A robot's pedestal carries a heavy-duty socket on a sealed plate. Until the cabinet cable is plugged in, the socket and its two open locking levers need a guard against knocks and dirt.

- Datum: centre of the plate's outer face. The plate is 76 mm wide and 156 mm high, with 17 mm corners; the guard should follow that outline.
- Socket and levers reach 61 mm above and below centre, 25.5 mm to each side, and 43 mm out from the plate.
- Two standoffs, 4.2 mm across and threaded M3, rise 22 mm from the plate, 69 mm above and below centre.
- It must come off with those two screws alone, without disturbing the plate's seal.
- It is in full view, in dusty factory air.
- 300 a year, for years.

The guard carries no load, but it is handled and seen, so it is a closed cap moulded in coloured PC-ABS, 3 mm thick. It is 48 mm deep, which leaves 2 mm over the levers, and just over 1 mm where their outer edges stand under the rounded sides. Its walls lean 1.5° so that it leaves a plain two-part mould.

The ends are rounded with 32 mm and the sides with 17 mm. The levers still clear the inside, because they stand highest near the middle.

Each screw sits in a well that goes down to the standoff. The well's floor is 3 mm thick and ends level with the standoff's tip, and its 4.5 mm hole lets the standoff through. A washer then tightens on metal and only traps the plastic. The well's wall runs out into the end wall, which avoids a thin gap in the mould. Between well and lever about 2 mm remain.

The part in FreeCAD (millimetres):

```python
"""Connector cover. It guards the socket and its levers until the cabinet's cable is plugged in, and comes off by its two screws; the plate under it stays sealed."""

import math
import FreeCAD as App
import Part
from FreeCAD import Vector

COVER_WALL = 3
WELL_FLOOR = COVER_WALL
WELL_WALL = 2.2


def pairs(*spots):
    return [(x, side * y) for x, y in spots for side in (1, -1)]


PLATE_T = 3
GUARD, GUARD_H, GUARD_END, GUARD_DRAFT = (76, 156, 17), 48, 32, 1.5  # the red cap: wide, long and the radius of its sides; deep; the radius of its ends; degrees
GUARD_SCREWS, GUARD_POST, GUARD_WELL = pairs((0, 69)), (4.2, 25), 7.4  # two screws in its back, on clinched standoffs
GUARD_SEAT = GUARD_POST[1] - PLATE_T


def rounding(before, corner, after, radius):
    """Where an arc of that radius leaves the first leg of a square corner, its middle, and where it meets the second."""
    u, v = (before - corner).normalize(), (after - corner).normalize()
    return corner + u * radius, corner + (u + v) * (radius * (1 - math.sqrt(0.5))), corner + v * radius


def outline(corners, z):
    """The wire through rounded corners (x, y, radius)."""
    points = [Vector(x, y, z) for x, y, r in corners]
    arcs = [rounding(a, p, b, c[2]) for a, p, b, c in zip(points[-1:] + points[:-1], points, points[1:] + points[:1], corners)]
    edges = []
    for arc, following in zip(arcs, arcs[1:] + arcs[:1]):
        edges.append(Part.Arc(*arc).toShape())
        edges.append(Part.LineSegment(arc[2], following[0]).toShape())
    return Part.Wire(edges)


def plan(z, half, by=0):
    """A rectangle from its back and front corners (x, y, radius), drawn in all round."""
    (back, y, back_r), (front, y, front_r) = half
    half = [(back + by, y - by, back_r - by), (front - by, y - by, front_r - by)]
    return outline([(x, -y, r) for x, y, r in half] + half[::-1], z)


def outward(spot, half, start, end):
    """A drafted boss that runs from a screw away from the cover's middle."""
    ends = [plan(start, half), plan(end, half, -max(abs(end - start) / 60, 0.5))]
    boss = Part.makeLoft(ends, True, True)
    angle = math.degrees(math.atan2(spot[1], spot[0]))
    place = App.Placement(Vector(*spot, 0), App.Rotation(Vector(0, 0, 1), angle))
    return boss.transformed(place.toMatrix())


def guard_shell(wall=0):
    wide, long, side = GUARD
    bottom, top = (-1 if wall else 0), GUARD_H - wall
    x, y = wide / 2 - wall, long / 2 - wall
    draft = (top - bottom) * math.tan(math.radians(GUARD_DRAFT))
    # the wedge tapers along y, so it is stood up
    body = Part.makeWedge(-x, bottom, -y, -y + draft, -x + draft, x, top, y, y - draft, x - draft)
    body = body.rotated(Vector(0, 0, 0), Vector(1, 0, 0), 90)
    ends = [e for e in body.Edges if e.CenterOfMass.z > top - 0.01 and abs(e.CenterOfMass.x) < 0.01]
    body = body.makeFillet(GUARD_END - wall, ends)
    sides = [e for e in body.Edges if abs(e.CenterOfMass.x) > 1 and e.CenterOfMass.z > 1]
    return body.makeFillet(side - wall, sides)


def connector_cover():
    hole, radius = GUARD_POST[0] + 0.3, GUARD_WELL / 2 + WELL_WALL
    boss = [(-radius, radius, radius - 0.2), (2 * radius, radius, 1)]
    floor = GUARD_SEAT - WELL_FLOOR

    hollow = guard_shell(COVER_WALL)
    for spot in GUARD_SCREWS:
        hollow = hollow.cut(outward(spot, boss, floor, GUARD_H))

    cover = guard_shell().cut(hollow)
    for x, y in GUARD_SCREWS:
        cover = cover.cut(Part.makeCone(GUARD_WELL / 2, (GUARD_WELL + 0.8) / 2, GUARD_H - GUARD_SEAT, Vector(x, y, GUARD_SEAT)))
        cover = cover.cut(Part.makeCylinder(hole / 2, GUARD_H - floor, Vector(x, y, floor)))
    return cover


result = connector_cover()
Part.show(result)
```
